After a circuit breaker trips, its handle has to return to off by itself. The spring that does this sits round the handle's 4.0 mm hub, in a gap of 2.8 mm between the handle's drum and a bearing boss, inside a housing of 6.2 mm radius. It pushes on two studs of 1.1 mm diameter, each 5.3 mm from the axis: one on the handle, beside the drum, and one on the case, beside the boss. The studs stand 180° apart with the breaker on, and the handle then turns 82° to off. We want at least 1.5 N·mm left at off and no more than 10 N·mm at on, for 1,000,000 breakers a year.

A torsion spring fits the ring-shaped gap, and both its legs can press on studs directly. It is coiled from 0.4 mm spring steel wire.

The mean radius is 2.45 mm, which leaves 4.5 mm inside for the 4.0 mm hub. The coil has 4.2 turns at a pitch of 0.45 mm and is 2.3 mm long over the wire, so it fits the 2.8 mm gap without binding. These are its sizes at on, already wound up by 110°, and the model shows it so. It has to be coiled with 110° less, which is 1,405° or 3.9 turns, at a mean radius of 2.45 × 1,515 / 1,405 = 2.64 mm. Coiled to the model's shape, it would give no torque at on.

Its rate is about 3.8 N·mm per radian. Wound up by 110° at on, it gives 3.8 × 1.92 = 7.3 N·mm. At off 28° remain, or 1.9 N·mm. The highest bending stress is 32 × 7.3 / (π × 0.4³), about 1,160 MPa, which hard spring wire this thin can bear.

Both legs are straight and 5 mm long. They touch their studs 4.2 mm along, so 0.8 mm is left over and neither can slip off. No hooks are needed, and the spring drops in along the axis.

The model, in CadQuery:

```python
"""Handle spring, drawn as fitted with the breaker on: wound up by 110 degrees, not in its free shape."""

from math import cos, radians, sin
import cadquery as cq

TORSION_WIRE = 0.4
TORSION_R = 2.45
TORSION_PITCH = 0.45
TORSION_LEG = 5
TORSION_SWEEP = 1515


def polar(r, angle, about=(0, 0)):
    return about[0] + r * cos(radians(angle)), about[1] + r * sin(radians(angle))


coil = cq.Wire.makeHelix(
    TORSION_PITCH, TORSION_PITCH * TORSION_SWEEP / 360, TORSION_R
).Edges()[0]
start, end = coil.startPoint(), coil.endPoint()
path = cq.Wire.assembleEdges(
    [
        cq.Edge.makeLine(start + cq.Vector(*polar(TORSION_LEG, -90)), start),
        coil,
        cq.Edge.makeLine(end, end + cq.Vector(*polar(TORSION_LEG, 90 + TORSION_SWEEP))),
    ]
)

result = (
    cq.Workplane("XZ", origin=(TORSION_R, -TORSION_LEG, 0))
    .circle(TORSION_WIRE / 2)
    .sweep(path, isFrenet=True, transition="transformed")
)
```
